- Keeps falling chips off the screw and ball tracks of a linear module.
- Datum: x from the rail's motor end, y from the centre, z from the bench.
- Rests on two housings with tops at z = 44.5, 59.5 wide. The rail between them is 300 long.
- M3 threads in them at x = -6.5 and 307.5, y ±12.
- The outer housing face is at x = 311. A coupling pocket begins at x = -17.5 and must stay open.
- A carriage runs underneath with its floor at z = 43. Its raised sides begin at y ±33 and end at z = 48, where a load plate may bridge them.
- Taken off by hand whenever the module is bolted down or moved.
- 1,200 a year.

Only 3.5 mm lies between the housing tops and a bridging load plate. A flat strip 2 mm thick uses it best, with 1.5 above and 1.5 to the carriage floor below. It is sawn from extruded aluminium, drilled, countersunk and anodised black. Its ends and lower edges would be sharp just where hands lift it, so they are broken by 0.3 before anodising, but the ends' top edges by only 0.1, as the countersinks come within 0.5 of them.

The strip spans 300 mm, so I check its sag. With I = 62 x 2³/12 = 41 mm⁴, its own weight bends it about 0.12 mm if its ends merely rest, and less once they are screwed down. A finger is another matter: some 7 N in the middle brings a loose strip down onto the carriage. With its ends screwed flat it takes up to 192 x 69,000 x 41 x 1.5/300³ = 30 N, which a hand still gives easily. A 3 mm strip would leave the load plate only 0.5, so I accept that.

At 62 wide it overhangs the housings slightly and keeps 2 mm to the carriage's raised sides. Its length of 321 runs from the outer housing face to x = -10, short of the coupling pocket. Countersunk screws keep the top flush. In plain countersinks 6.0 wide, a full-size M3 head would stand up to (6.3 - 6.0)/2 = 0.15 proud. Opened to 6.3, they would come within 3.5 - 3.15 = 0.35 of the strip's ends, so I leave them at 6.0 and sink them 0.15 deeper. The head itself is at most 5.5 across and passes their short straight wall. Two bands of fine grooves run along it.

The part in FreeCAD (millimetres):

```python
"""Cover. x = 0 is its middle, 150.5 from the rail's motor end; z = 0 is its underside, 44.5 above the bench.
Only cover_hole_x counts from the rail's motor end."""

import FreeCAD as App
import Part
from FreeCAD import Vector

CLEARANCE = {2.5: 2.9, 3: 3.4, 4: 4.5, 5: 5.5}
edge_break = 0.3
CSK_HEAD = {2.5: 4.7, 3: 5.5}  # ISO 7046
rail_length = 300
plate_thickness = 11
cover_length, cover_width, cover_thickness = 321, 62, 2
cover_hole_inset = 3.5
cover_hole_rows = 24
cover_hole_x = [rail_length + plate_thickness - cover_length + cover_hole_inset, rail_length + plate_thickness - cover_hole_inset]
cover_groove_y, cover_groove_pitch, cover_groove_width, cover_groove_depth = 8.5, 2, 0.9, 0.3


def mirrored(points):
    """A whole outline from its right half."""
    return points + [(-u, v) for u, v in reversed(points) if u]


cover_grooves = [cover_groove_y + i * cover_groove_pitch for i in range(4)]
cover_outline = mirrored([
    (cover_width / 2, 0), (cover_width / 2, cover_thickness - edge_break), (cover_width / 2 - edge_break, cover_thickness),
    *[(y + s * cover_groove_width / 2, cover_thickness - cover_groove_depth * (s == 0)) for y in reversed(cover_grooves) for s in (1, 0, -1)]])
cover_csk_d = CSK_HEAD[3] + 0.5
cover_csk_sink = 0.15  # the countersinks go so much deeper, so that a full-size head lies flush
cover_end_break = 0.1  # at the ends' top edges, close to the countersinks


def make_cover():
    points = [Vector(-cover_length / 2, y, z) for y, z in cover_outline]
    profile = Part.Face(Part.makePolygon(points + points[:1]))
    cover = profile.extrude(Vector(cover_length, 0, 0))
    cover = cover.makeChamfer(edge_break, [e for e in cover.Edges if e.CenterOfMass.z < 0.001])

    # The sawn ends' top edges, then their corners
    side = cover_end_break * 2**0.5
    bar = Part.makeBox(side, cover_width, side, Vector(-side / 2, -cover_width / 2, -side / 2))
    bar.rotate(Vector(0, 0, 0), Vector(0, 1, 0), 45)
    for x in (-cover_length / 2, cover_length / 2):
        cover = cover.cut(bar.translated(Vector(x, 0, cover_thickness)))

    side = edge_break * 2**0.5
    bar = Part.makeBox(side, side, 3 * cover_thickness, Vector(-side / 2, -side / 2, -1.5 * cover_thickness))
    bar.rotate(Vector(0, 0, 0), Vector(0, 0, 1), 45)
    for x in (-cover_length / 2, cover_length / 2):
        for y in (-cover_width / 2, cover_width / 2):
            cover = cover.cut(bar.translated(Vector(x, y, 0)))

    # Countersunk holes, 90 degrees
    hole_r, csk_r = CLEARANCE[3] / 2, cover_csk_d / 2
    csk_z = cover_thickness - cover_csk_sink
    points = [Vector(r, 0, z) for r, z in [
        (0, -1), (hole_r, -1), (hole_r, csk_z - (csk_r - hole_r)),
        (csk_r, csk_z), (csk_r, cover_thickness + 1), (0, cover_thickness + 1)]]
    hole = Part.Face(Part.makePolygon(points + points[:1])).revolve(Vector(0, 0, 0), Vector(0, 0, 1), 360)
    hole_x = (cover_hole_x[1] - cover_hole_x[0]) / 2
    for x in (-hole_x, hole_x):
        for s in (-1, 1):
            # Turned so that the seam falls in a groove and splits no face
            tool = hole.rotated(Vector(0, 0, 0), Vector(0, 0, 1), -30 * s)
            cover = cover.cut(tool.translated(Vector(x, s * cover_hole_rows / 2, 0)))
    return cover


result = make_cover()
Part.show(result)
```
